Four gear motors in a robot thumb each need a pinion on the output shaft. The shaft is 1.97 mm in diameter with a flat 0.75 mm from its axis. It stands 3.3 mm out of the motor's wall, and the flat covers the outer 3 mm. The wall does not turn, so keep clear of it.

The pinion meshes with brass gears of module 0.5 and 20° pressure angle, 3 mm wide and set 0.3 mm from the same wall. Three of them have 18 teeth at 9 mm centres. The fourth has 22 teeth at 10 mm. One pinion must serve all four places.

The highest torque is 96 mN m and the highest speed 1,830 rpm, in strokes of about a second, both ways. The gears are greased and run dry of water. Yearly need: 1,200.

Both centre distances give the same answer: 18 teeth of module 0.5, a pitch diameter of 9 mm. The teeth are thinned by 0.03 mm, so the pair does not bind.

At 96 mN m the teeth carry 96 / 4.5 = 21 N. On a 3 mm face that is about 46 MPa at the root, well within brass C360. Brass also turns and hobs cleanly at this size, so a steel pinion would bring nothing.

The width of 3 mm matches the mating gears and the shaft's flat, and leaves 0.3 mm to the wall. The bore is 2 mm with a broached flat 0.765 mm from the axis. The flat carries the torque, and the small gap all round takes adhesive, which keeps the pinion from walking off the shaft. There is no hub or set screw: neither fits in the 3.3 mm.

The part in CadQuery (millimetres):

```python
"""Motor pinion."""

import math
import cadquery as cq

BOND = 0.03  # play of bonded seats
SHAFT_D = 2
SHAFT_FLAT = 0.75
MODULE = 0.5
SPUR_TEETH = 18
SPUR_W = 3
BACKLASH = 0.03


def polar(radius, angle):
    return radius * math.cos(math.radians(angle)), radius * math.sin(math.radians(angle))


def gear(teeth, width):
    """Involute teeth of 20 degrees from z = 0 to width, one of them on +x."""
    pitch_r = MODULE * teeth / 2
    base_r, tip_r, root_r = pitch_r * math.cos(math.radians(20)), pitch_r + MODULE, pitch_r - 1.25 * MODULE

    def half_tooth(r):
        lag = [math.tan(a) - a for a in (math.radians(20), math.acos(min(base_r / r, 1)))]
        return math.degrees((math.pi * MODULE / 2 - BACKLASH) / 2 / pitch_r + lag[0] - lag[1])

    profile = cq.Workplane("XY")
    for k in range(teeth):
        angle = k * 360 / teeth
        up, down = ([polar(r, angle + way * half_tooth(r)) for r in (root_r, pitch_r, tip_r)[::-way]] for way in (-1, 1))
        profile = profile.lineTo(*up[0]) if k else profile.moveTo(*up[0])
        profile = profile.threePointArc(up[1], up[2]).lineTo(*down[0]).threePointArc(down[1], down[2])
    return profile.close().extrude(width)


def pinion_bore():
    radius, flat = SHAFT_D / 2, SHAFT_FLAT + BOND / 2
    half_flat = math.sqrt(radius**2 - flat**2)
    return (
        cq.Workplane("XY")
        .moveTo(flat, half_flat)
        .threePointArc((-radius, 0), (flat, -half_flat))
        .close()
        .extrude(SPUR_W)
    )


result = gear(SPUR_TEETH, SPUR_W).cut(pinion_bore())
```
